Design the hull ring that carries an underwater vehicle's four fins and their drives, between tail cone and battery tube. Measure x forward from the cone's seam; the tube's seam is at 67. Outside: 117 mm across at x = 0, rising on a 420 mm arc to 124 at x = 54.

- Cone socket 104 H8, tube socket 116 H8, both 23 deep. Each mouth is 1.6 larger for 6.8 mm and half-houses a 2.4 mm square lock cord, 5 mm from the seam.
- Fin bosses at x = 13, every 90° from the top: 22 mm flange seated at radius 57.5, 16 mm sealing land to radius 53, M14 x 1 to 46.5.
- Four M16 x 1 fittings with 22 mm heads at x = 49, seats at radius 58.8, from the belly round past port, 45° apart.
- Servo cage, entering from the front: 91 mm across, with a 105.6 mm rim at x = 27 and four M3 screws at radius 49.5, 45° off the fins.
- Clocking pins, 2 x 6 mm, pressed 3 mm deep into the top of each spigot, 1.4 mm from the seam; each socket is notched for its pin.
- Zinc anode, 20 mm across and 5 thick, at x = 13 midway between belly and port: seat at radius 55.5, one M3 screw.
- M3 screw for the bonding leads of cone and tube: at x = 27 and radius 49.5, 20° from the belly toward starboard.

Sea water at 2 MPa; 50 a year.

Everything here is concentric or radial, so I turn the ring from 6061-T6 and mill and drill the rest. Both spigots and the bore then share one axis.

The bosses set the wall. At x = 13 the outside radius is 60, and a 46 mm bore radius leaves 14 mm. That gives a flat seat, a 16 mm land for the boss's O-ring with a chamfered entry, and 6.7 mm of M14 thread.

Ahead of x = 27 the bore opens to radius 53, so the cage slides in and its rim lands on the step, which is tapped M3.

Each spigot is 22 mm long, 0.04 mm under its socket in radius, with a tapered nose. Two grooves, 3.6 wide and 2 deep, squeeze 2.65 mm O-rings by a quarter. A shallower groove takes the other half of the lock cord. The thinnest full ring of metal is under the aft O-rings, 2.4 mm: 2 × 50 / 2.4 = 42 MPa, far below the 276 MPa yield.

CAD program (CadQuery, mm):

```python
"""Fin band. The solid's x = 0 is the cone's seam; y points to port and z to the top.

TAIL_TANGENT and the stations ending in _X are measured from the vehicle's aft end, where that seam lies at 173.
"""

import math
import cadquery as cq

HULL_R = 62
TAIL_ARC = 420  # radius of the tail's outline
TAIL_TANGENT = 227  # where that outline meets the cylinder
BAND_X = 173
TUBE_X = 240
FIN_X = 186
FIN_CLOCKS = {"top": 0, "starboard": 90, "bottom": 180, "port": 270}  # degrees from the top toward starboard
EDGE = 0.3  # broken edge at each seam
PITCH = {2: 0.4, 2.5: 0.45, 3: 0.5, 4: 0.7, 5: 0.8}  # ISO metric coarse


def hull_r(x):
    return HULL_R - TAIL_ARC + math.sqrt(TAIL_ARC**2 - max(TAIL_TANGENT - x, 0) ** 2)


def polar(r, clock):
    """(y, z) at a radius and an angle from the top toward starboard."""
    return -r * math.sin(math.radians(clock)), r * math.cos(math.radians(clock))


CONE_BORE = 52
TUBE_BORE = 58
SPIGOT_L, SPIGOT_PLAY, LEAD_L, LEAD_H = 22, 0.04, 2.5, 0.7  # e7 spigot with a 15 degree lead-in
SEAL_W = 3.6
SEAL_DEPTH = 2
SEALS_AT = (12.3, 17.3)
CORD_W = 2.65
CORD_AT = 5
LOCK_STEP, LOCK_L, RAMP_L = 0.8, 6.8, 3  # the socket's mouth is wider, so the O-rings pass it free before the socket's 15 degree ramp squeezes them
KEY_D = 2
KEY_AT = 1.4
KEY_DEPTH = 3


def lock(bore):
    """Radius of a socket's mouth, on which the cord lies."""
    return bore + LOCK_STEP


def spigot(seam, way, bore):
    """Outline of a spigot that runs from its seam forward (way 1) or aft (-1), in rising x."""
    r = bore - SPIGOT_PLAY
    return [(seam + way * a, b) for a, b in ((0, lock(r)), (LOCK_L, lock(r)), (LOCK_L + RAMP_L / 2, r), (SPIGOT_L - LEAD_L, r), (SPIGOT_L, r - LEAD_H))][::way]


def spigot_grooves(seam, way, bore):
    """Grooves are (middle, width, radius of the floor, radius of the mouth)."""
    return [(seam + way * CORD_AT, CORD_W, lock(bore) - CORD_W / 2, lock(bore))] + [(seam + way * a, SEAL_W, bore - SEAL_DEPTH, bore) for a in SEALS_AT]


BAND_L = TUBE_X - BAND_X
BAND_BORE, BAND_MOUTH, POCKET_R, CARRIER_X = 46, 47.6, 53, 200
BAND_OUTSIDE = [*spigot(0, -1, CONE_BORE), (0, hull_r(BAND_X) - EDGE), (EDGE, hull_r(BAND_X + EDGE)), (TAIL_TANGENT - BAND_X, HULL_R, TAIL_ARC),
                (BAND_L - EDGE, HULL_R), (BAND_L, HULL_R - EDGE), *spigot(BAND_L, 1, TUBE_BORE)]
BAND_INSIDE = [(-SPIGOT_L, BAND_MOUTH + 0.5), (0.5 - SPIGOT_L, BAND_MOUTH), (-6, BAND_MOUTH), (-4, BAND_BORE), (CARRIER_X - BAND_X, BAND_BORE), (CARRIER_X - BAND_X, POCKET_R),
               (BAND_L + SPIGOT_L - 0.5, POCKET_R), (BAND_L + SPIGOT_L, POCKET_R + 0.5)]
BAND_GROOVES = spigot_grooves(0, -1, CONE_BORE) + spigot_grooves(BAND_L, 1, TUBE_BORE)
BAND_KEYS = [(-KEY_AT, lock(CONE_BORE)), (BAND_L + KEY_AT, lock(TUBE_BORE))]
LEDGE_R = (BAND_BORE + POCKET_R) / 2
CARRIER_HOLES = [polar(LEDGE_R, 45 + 90 * k) for k in range(4)]
BOND_CLOCK = 160
FITTING_X = 222
FITTING_SEAT = 58.8
FITTING_THREAD = (16, 1)
FITTING_CLOCKS = {"altimeter": 180, "switch": 225, "charge": 270, "relief": 315}
ANODE_D, ANODE_T, ANODE_TAP = 20, 5, 5.8  # zinc button: diameter, thickness and depth of its screw's thread
ANODE_SEAT = 55.5
ANODE_CLOCK = 225
BOSS_TOP, BOSS_R, BOSS_FLANGE, BOSS_LAND, BOSS_LAND_L, BOSS_L, BOSS_THREAD = 60, 11, 2.5, 8, 7, 13.5, (14, 1)


def outline(points):
    """A closed wire through points; a third number is the radius of the arc that ends there."""
    wire = cq.Workplane("XY").moveTo(*points[0])
    for x, y, *arc in points[1:]:
        wire = wire.radiusArc((x, y), arc[0]) if arc else wire.lineTo(x, y)
    return wire.close()


def turned(points):
    """Cutter turned about z from (radius, z) points."""
    return cq.Workplane("XZ").polyline(points).close().revolve(360, (0, 0), (0, 1))


def drill_depth(d, depth):
    return depth + 2 * PITCH[d]


def tapped(d, depth):
    """Cutter for a blind tapped hole down from z = 0, with its tap drill."""
    core, floor = (d - PITCH[d]) / 2, drill_depth(d, depth)
    return turned([(0, 0), (d / 2, 0), (d / 2, -depth), (core, -depth), (core, -floor), (0, -floor - 0.6 * core)])


def radial(x, r, clock=0):
    """A place on the hull whose z points outward."""
    return cq.Location((0, 0, 0), (1, 0, 0), clock) * cq.Location((x, 0, r))


def cut_at(body, cutter, places):
    for place in places:
        body = body.cut(cq.Workplane(obj=cutter.val().moved(place)))
    return body


band = outline(BAND_OUTSIDE + BAND_INSIDE[::-1]).revolve(360, (0, 0), (1, 0))
for middle, width, floor, mouth in BAND_GROOVES:
    band = band.cut(cq.Workplane("XY").moveTo(middle, (floor + mouth) / 2).rect(width, mouth - floor).revolve(360, (0, 0), (1, 0)))

land_depth = BOSS_LAND_L - BOSS_FLANGE + 0.3
boss = turned([(0, -BOSS_L), (BOSS_THREAD[0] / 2, -BOSS_L), (BOSS_THREAD[0] / 2, -land_depth), (BOSS_LAND, -land_depth), (BOSS_LAND, -0.7),
               (BOSS_LAND + 0.4, 0), (BOSS_R + 0.1, 0), (BOSS_R + 0.1, land_depth), (0, land_depth)])
band = cut_at(band, boss, [radial(FIN_X - BAND_X, BOSS_TOP - BOSS_FLANGE, clock) for clock in FIN_CLOCKS.values()])

fitting = turned([(0, -10), (FITTING_THREAD[0] / 2, -10), (FITTING_THREAD[0] / 2, 0), (BOSS_R + 0.1, 0), (BOSS_R + 0.1, 10), (0, 10)])
band = cut_at(band, fitting, [radial(FITTING_X - BAND_X, FITTING_SEAT, clock) for clock in FITTING_CLOCKS.values()])

anode_place = radial(FIN_X - BAND_X, ANODE_SEAT, ANODE_CLOCK)
band = cut_at(band, cq.Workplane("XY").circle(ANODE_D / 2 + 0.3).extrude(2 * ANODE_T), [anode_place])
band = cut_at(band, tapped(3, ANODE_TAP), [anode_place])

band = cut_at(band, tapped(3, 8), [cq.Location((CARRIER_X - BAND_X, y, z), (0, 1, 0), 90) for y, z in [*CARRIER_HOLES, polar(LEDGE_R, BOND_CLOCK)]])
band = cut_at(band, cq.Workplane("XY").circle(KEY_D / 2).extrude(-KEY_DEPTH), [radial(x, r) for x, r in BAND_KEYS])

result = band
```
